Two end walls a year are needed for the cage that lets a rover's rear wheels roll about a lengthwise shaft. From the shaft's axis: each wall holds a 20 x 32 x 7 mm bearing there; an 8 mm floor plate, 114 mm wide, butts against it with its middle 65 mm down; and two 8 mm square rails rest on it with their undersides 21 mm down and their centres 53 mm to each side. One wall also carries an angle encoder with two ears 54 mm apart, level with the axis. The cage rolls 30 degrees each way under a flat roof 51 mm up. Hard driving loads the bearing with about 1,000 N radially and 190 N endways, in dry sand.

A plate 8 mm thick holds the 7 mm bearing and still leaves a 1 mm lip behind it, so the wall is laser-cut from 6061-T6 and only the seat and the two dowel holes are made on the mill. The seat is bored and the dowel holes are drilled and reamed in one clamping, since a laser places holes only to about 0.1 mm. The seat is a press fit for the outer ring. Its load is mild: 1,000 / (32 x 7) = 4.5 MPa. The lip takes the endways push.

Round the bearing the plate ends in a crown of 32 mm radius, which stays 19 mm below the roof at any roll angle. Lower down it widens to 114 mm, with a step on each side where a rail rests and is screwed into the edge.

Three M4 screws hold the floor, and two 4 mm dowels, 52 mm apart, locate it so that the bearings line up. Both walls get the encoder's M3 threads, so there is only one part to make.

CAD program (FreeCAD, mm):

```python
"""Cage wall. The origin lies on the shaft's axis in the wall's outer face; y points up and z into the cage."""

import math
import FreeCAD as App
import Part
from FreeCAD import Vector

BOGIE_Z = 435
PLATE, SLAB = 4, 8  # front frame, rear frame
PITCH = {2.5: 0.45, 3: 0.5, 4: 0.7, 5: 0.8, 6: 1, 8: 1.25}  # ISO 261 coarse
CLEAR = {2.5: 2.9, 3: 3.4, 4: 4.5, 5: 5.3, 6: 6.6, 8: 9}  # ISO 273
SINK = 2.24  # ISO 10642 head, in thread diameters
PRESS = 0.01
DOWEL_D = 4
ARCH_Z = 314
MOUNT_H = 15
SENSOR_Z = ARCH_Z + MOUNT_H + PLATE
SENSOR_H = 33
FRAME_Z = SENSOR_Z + SENSOR_H
BOGIE_BEARING = (20, 23.8, 32, 7)
BEARING_LIP_D = 29
CAGE_W, CAGE_SHOULDER, CROWN_R, BAR, RAIL_Z = 114, 41.5, 32, 8, 414
CAGE_SCREW_YS, CAGE_DOWEL_YS = (-42, 0, 42), (-26, 26)
ENCODER_EARS = 54
UP = Vector(0, 0, 1)
LEFT = Vector(0, -1, 0)


def polar(radius, angle):
    return radius * math.cos(math.radians(angle)), radius * math.sin(math.radians(angle))


def bolt_circle(diameter, angles):
    return [polar(diameter / 2, a) for a in angles]


def at_height(points, z):
    return [(*p, z) for p in points]


def both_sides(half):
    """An outline from its right half."""
    return [(-x, y) for x, y in reversed(half)] + half


def drilled(spots, along, d, depth):
    return [Part.makeCylinder(d / 2, depth, Vector(*spot), along) for spot in spots]


def sunk(spots, along, size, depth):
    d, sink = CLEAR[size], round(SINK * size, 2)
    heads = [Part.makeCone(sink / 2, d / 2, (sink - d) / 2, Vector(*spot), along) for spot in spots]
    return drilled(spots, along, d, depth) + heads


def tapped_through(spots, along, size, depth):
    return drilled(spots, along, size, depth)


def tapped_blind(spots, along, size, depth):
    core_d = round(size - PITCH[size] + 0.01, 1)
    return tapped_through(spots, along, size, depth) + drilled(spots, along, core_d, depth + 3 * PITCH[size])


def bearing_seat(z):
    """The seat of a bogie bearing, bored down from height z, with a lip behind it."""
    _, _, outside, width = BOGIE_BEARING
    return [
        Part.makeCylinder(BEARING_LIP_D / 2, SLAB, Vector(0, 0, z - SLAB)),
        Part.makeCylinder((outside - PRESS) / 2, width, Vector(0, 0, z - width)),
        Part.makeCone(outside / 2 - 0.3, outside / 2 + 0.3, 0.6, Vector(0, 0, z - 0.6)),
    ]


def crown_tangent(point, turn):
    """Where a line from point touches the round crown of a plate."""
    return polar(CROWN_R, math.degrees(math.atan2(point[1], point[0]) + turn * math.acos(CROWN_R / math.hypot(*point))))


ENCODER_SCREWS = bolt_circle(ENCODER_EARS, (0, 180))
CAGE_FLOOR_Y = FRAME_Z + SLAB / 2 - BOGIE_Z
RAIL_Y = (CAGE_W - BAR) / 2
HOLES = [
    *sunk([(y, CAGE_FLOOR_Y, 0) for y in CAGE_SCREW_YS], UP, 4, SLAB),
    *drilled([(y, CAGE_FLOOR_Y, 0) for y in CAGE_DOWEL_YS], UP, DOWEL_D, SLAB),
    *tapped_blind([(side * RAIL_Y, RAIL_Z - BOGIE_Z, SLAB / 2) for side in (-1, 1)], LEFT, 3, 10),
    *tapped_through(at_height(ENCODER_SCREWS, 0), UP, 3, SLAB),
]

shoulder = (CAGE_SHOULDER, RAIL_Z + BAR - BOGIE_Z)
outline = [Vector(x, y, 0) for x, y in both_sides([
    (CAGE_W / 2, FRAME_Z - 2 - BOGIE_Z),
    (CAGE_W / 2, RAIL_Z - BOGIE_Z),
    (shoulder[0], RAIL_Z - BOGIE_Z),
    shoulder,
    crown_tangent(shoulder, 1),
])]
crown = Part.Arc(outline[-1], Vector(0, CROWN_R, 0), outline[0]).toShape()
profile = Part.Wire(Part.makePolygon(outline).Edges + [crown])
wall = Part.Face(profile).extrude(Vector(0, 0, SLAB))
for tool in bearing_seat(SLAB) + HOLES:
    wall = wall.cut(tool)

result = wall
Part.show(result)
```
